Base of a cleaning robot, 158 kg when full. Datum: middle of the drive axle, x ahead, y left. Underside 193 mm above a wet floor. Each wheel brings 775 N at y ±247, through a bracket 100 mm wide; side walls stiffen the base at y ±190.

Screws (x; y on both sides):
- wheel brackets, M8: ±36; 214, 234
- side walls, M6: −50, −28, 257, 285; 170
- nose, M6: 273; 95, 140, 185
- lift links, M5: 38.3, 78.3, 248.3, 288.3; 30
- lift towers, M5: −45, −25, 165, 185; 45
- skirt, M5: 41; 288 / −99; 230 / −194; 119
- door brackets, M5: 125, 175; 250
- dock bracket, M5: −153; 15, 65
- drop sensors, M4: 389; 17 / 323; 194.7 / 329; 161.3 / −196; 17

One side only: battery rails, M6, x 8 and 132, y −110 and 90; blower, three M6 on a 104 mm circle about (−80, −105), one of them at (−80, −157); pumps, M4, (34, 154), (150, 154), (160, 118) and (276, 118); lidar, M4, (303, 0) and (365, 0); drain cock, M4, (144, 236) and (162, 236).

Lift rods, 20 mm thick, pass at x −35 and 175. A suction hose sweeps sideways as it passes; keep x −134 to −60, y 14 to 110 free for it. The drain hose needs the left edge cut back to y 254 from x 70 to 180. Cables and the overflow hose pass in 20 mm holes at (163, ±71), (205, ±71), (246, ±71), (−156, 122) and (235, −218), and the spray hose slides in a 30 mm hole at (226, 168). The lidar, 34 mm thick, passes at (334, 0), with a lug 8 mm wide that reaches x 355. The front drop sensors look down through 22 mm notches in the edge, from x 411 at the middle and from (347.7, ±181.8), turned 10° outward, at the sides. 2,000 a year.

Nearly everything here is a hole at a given place, so a flat plate, laser-cut and then tapped, is the plain answer. Only the M4 tapping holes, 3.3 mm, are too fine to laser cleanly through 8 mm of steel, so they are drilled. It is S235, 8 mm thick and powder-coated against the wet.

The wheels set the bending load: 775 N acting 57 mm outside the side wall gives 44 N m. Over a strip 100 mm wide, less a 34 mm opening for a lift rod, that is 44,000 / (66 × 8² / 6) = 63 MPa, far below yield. The thickness also gives the M5 and M6 screws full threads in the plate itself, so most need no nuts.

The outline is 658 mm long, with large radii, and broad enough at the middle to carry wheels and skirt. The wheel brackets' M8 screws pass through 9 mm holes. The door brackets' holes lie at y 246, 4 mm further in than the brief has them: at y 250 the left one at x 125 would have only 1.5 mm of steel between its thread and the drain hose's notch, and here it has 5.5 mm. The door brackets' designer is asked to move their holes in from y 250 to 246 as well, on both sides.

Two openings of 34 × 30 mm let the lift rods through with room to sway. The hose gets a window of 74 × 96 mm with 30 mm corners, so it can sweep sideways without meeting a sharp corner. The laser leaves the edge itself sharp, so a rubber trim is pushed onto it all round.

CAD program (CadQuery, mm):

```python
"""Chassis. z = 0 is the floor, straight under the middle of the drive axle."""

import math
import cadquery as cq

SEAM_X, FOOT_Z = 96, 193  # the widest line of the body; its foot, which is the chassis' underside
SKIRT_SCREWS = [100, 128, 156]
CHASSIS_T = 8
FLOOR_Z = FOOT_Z + CHASSIS_T
CHASSIS = [(-232, 62, 160), (-150, 218, 220), (20, 303, 200), (175, 299, 200), (335, 214, 250), (426, 70, 120)]
UPRIGHT_SCREWS = [(-50, 170), (-28, 170), (257, 170), (285, 170)]
WHEEL_SCREWS = [(-36, 214), (36, 214), (-36, 234), (36, 234)]
NOSE_SCREWS = [(273, 95), (273, 140), (273, 185)]
DOOR_SCREWS = [(125, 246), (175, 246)]  # the doors' holes keep 5.5 of steel beside the drain hose's notch
DRAIN_SCREWS = [(144, 236), (162, 236)]
DOCK_FOOT_SCREWS = [(-153, 15), (-153, 65)]
GROMMETS = [(163, 71), (163, -71), (205, 71), (205, -71), (246, 71), (246, -71), (-156, 122), (235, -218)]
HOSE_WAY, SPRAY_GROMMET = (-134, -60, 14, 110, 30), (226, 168)  # the suction hose sweeps across the one, and the spray hose slides in the other
LINK = 110
LINK_HOLES = (30, 70)
LINK_Z = 105
LINK_RISE = LINK_Z + sum(LINK_HOLES) - FOOT_Z
LINK_RUN = math.sqrt(LINK ** 2 - LINK_RISE ** 2)
BRACKET_SCREWS, LIFTS = [(-4, 30), (36, 30)], {"deck": 175, "squeegee": -35}  # x of each lift's moving pins
TOWER_SCREWS = [(-10, 45), (10, 45)]
BLOWER_AT = (-80, -105)
RAIL_X = (8, 132)
RAIL_SCREWS = (-110, 90)
LIDAR_X = 334
DROP_SENSORS = [(389, 0, 0), (326, 178, 10), (326, -178, -10)]
DROP_EYE = (13, 13)
DROP_EARS = 17
REAR_DROP_X = -196
UNITS = {
    "Pump": ([(218, 118), (92, 154)], 104),  # for clean water, and for recovered water
    "Lidar": ([(LIDAR_X, 0)], 50),
}


def sin(a):
    return math.sin(math.radians(a))


def cos(a):
    return math.cos(math.radians(a))


def pairs(points):
    """Each (x, y) and its twin on the other side."""
    return [(x, side * y) for x, y in points for side in (-1, 1)]


def ring_of(count, r, first=0):
    return [(r * cos(first + 360 * k / count), r * sin(first + 360 * k / count)) for k in range(count)]


def oblong(x0, x1, y0, y1, r):
    """A cutter through the plate, with rounded corners."""
    return (
        cq.Workplane("XY", origin=((x0 + x1) / 2, (y0 + y1) / 2, FOOT_Z - 1))
        .rect(x1 - x0, y1 - y0)
        .extrude(CHASSIS_T + 2)
        .edges("|Z")
        .fillet(r)
    )


def lengthwise(half):
    """Corners (x, y) on the left side, from the rear forward, and their twins."""
    return [(x, y) for x, y, _ in half] + [(x, -y) for x, y, _ in reversed(half)]


def skirt_screw(angle):
    return round(SEAM_X + 317 * cos(angle)), round(292 * sin(angle))


def unit_screws():
    return [(x + s * (width / 2 + 6), y) for places, width in UNITS.values() for x, y in places for s in (-1, 1)]


def blower_feet():
    return [(BLOWER_AT[0] + x, BLOWER_AT[1] + y) for x, y in ring_of(3, 52, 30)]


# The workplane stays on the plate's top, and the holes go down from it.
plate = cq.Workplane("XY", origin=(0, 0, FLOOR_Z)).polyline(lengthwise(CHASSIS)).close().extrude(-CHASSIS_T)
for corner_x, _, r in CHASSIS:
    plate = plate.edges("|Z").filter(lambda e: abs(e.Center().x - corner_x) < 0.01).fillet(r)

drain_recess = (
    cq.Workplane("XY", origin=(125, 287, FOOT_Z - 1))
    .rect(110, 66)
    .extrude(CHASSIS_T + 2)
    .edges("|Z and <Y")
    .fillet(10)
)
plate = plate.cut(drain_recess)  # for the drain hose's recess

for x in LIFTS.values():
    plate = (
        plate.cut(oblong(x - 17, x + 17, -15, 15, 8))
        .pushPoints([(x + LINK_RUN - u, v) for u, v in pairs(BRACKET_SCREWS)])
        .hole(5.5)
        .pushPoints([(x + u, v) for u, v in pairs(TOWER_SCREWS)])
        .hole(5)
    )

plate = (
    plate.pushPoints(pairs(WHEEL_SCREWS))
    .hole(9)
    .pushPoints(pairs(UPRIGHT_SCREWS + NOSE_SCREWS) + blower_feet())
    .hole(6)
    .pushPoints([(x, y) for x in RAIL_X for y in RAIL_SCREWS])
    .hole(6.6)
    .pushPoints(pairs(DOOR_SCREWS + DOCK_FOOT_SCREWS + [skirt_screw(a) for a in SKIRT_SCREWS]))
    .hole(5)
    .pushPoints(GROMMETS)
    .hole(20)
    .pushPoints([SPRAY_GROMMET])
    .hole(30)
    .cut(oblong(*HOSE_WAY))
    .pushPoints([(LIDAR_X, 0)])
    .hole(36)
    .cut(oblong(LIDAR_X, LIDAR_X + 23, -6, 6, 4))
    .pushPoints(unit_screws())
    .hole(4)
)

for x, y, a in DROP_SENSORS:
    eye = oblong(DROP_EYE[0] + 9, 80, -11, 11, 4).rotate((0, 0, 0), (0, 0, 1), a).translate((x, y, 0))
    ears = [(x - v * sin(a), y + v * cos(a)) for v in (-DROP_EARS, DROP_EARS)]
    plate = plate.cut(eye).pushPoints(ears).hole(4)

plate = plate.pushPoints(pairs([(REAR_DROP_X, DROP_EARS)]) + DRAIN_SCREWS).hole(4)

result = plate
```
